- Two strips, one on each side, form the folding mast of a GPS receiver.
- Datum: hinge pivot, x to the rear, y up, mast upright.
- Pivot: M2 screw at (0, 0), with a friction washer 5 mm across against the strip.
- Head: an M2 screw at (0, 39) holds a block between the strips. The receiver's plate lies on it with its underside at y = 50.5, and one screw alone would let the block tilt.
- A deck lies at y = -15.5 and extends 7.7 mm to the rear. The mast should stop upright on it, yet fold forward by 92 degrees.
- Load: 7.2 N at y = 52, from any side.
- 1,000 a year.

A flat strip can serve as mast, stop and steady at once if its ends have the right shape, so it is laser-cut in one piece, 11 mm wide.

The lower end has a heel from 1 to 7 mm behind the pivot, which stands on the deck and stops the mast. As all of it lies behind the pivot, it lifts off as soon as the mast goes forward. The front corner is 2 mm higher; at 14.6 mm from the pivot it swings clear of the deck, 15.5 mm below.

The upper end is square and ends at 50.5 mm, right under the receiver's plate, so the head can't tilt on its single screw.

A sideways push is the worst case: 7.2 x 52 = 374 N mm on two sections of 2.15 mm³ is 87 MPa, if the strips don't help each other. In 7075-T6 even 1.21 mm springs back from several times that. The pivot hole is reamed to 2.2 mm.

CAD program (build123d, mm):

```python
"""Mast strip. About the pivot, x to the rear. Its heel stands on the deck as the upright stop, and its square top steadies the receiver plate."""

from build123d import *

STRIP_SHEET = 1.21
HOLE_M2 = 2.2
MAST_PIVOT = 15.5
MAST_SPAN = 39
MAST_HEAD = 11.5
STRIP_WIDTH, STRIP_HEEL, STRIP_TOE_LIFT, STRIP_CORNER = 11, (1, 7), 2, 1

half, top = STRIP_WIDTH / 2, MAST_SPAN + MAST_HEAD
with BuildPart() as strip:
    with BuildSketch() as outline:
        Polygon((-half, STRIP_TOE_LIFT - MAST_PIVOT), *((x, -MAST_PIVOT) for x in STRIP_HEEL), (half, 0), (half, top), (-half, top), align=None)
        fillet([v for v in outline.vertices() if abs(v.Y) > STRIP_CORNER], STRIP_CORNER)
    extrude(amount=STRIP_SHEET)
    with Locations((0, 0), (0, MAST_SPAN)):
        Hole(HOLE_M2 / 2)

result = strip.part
```
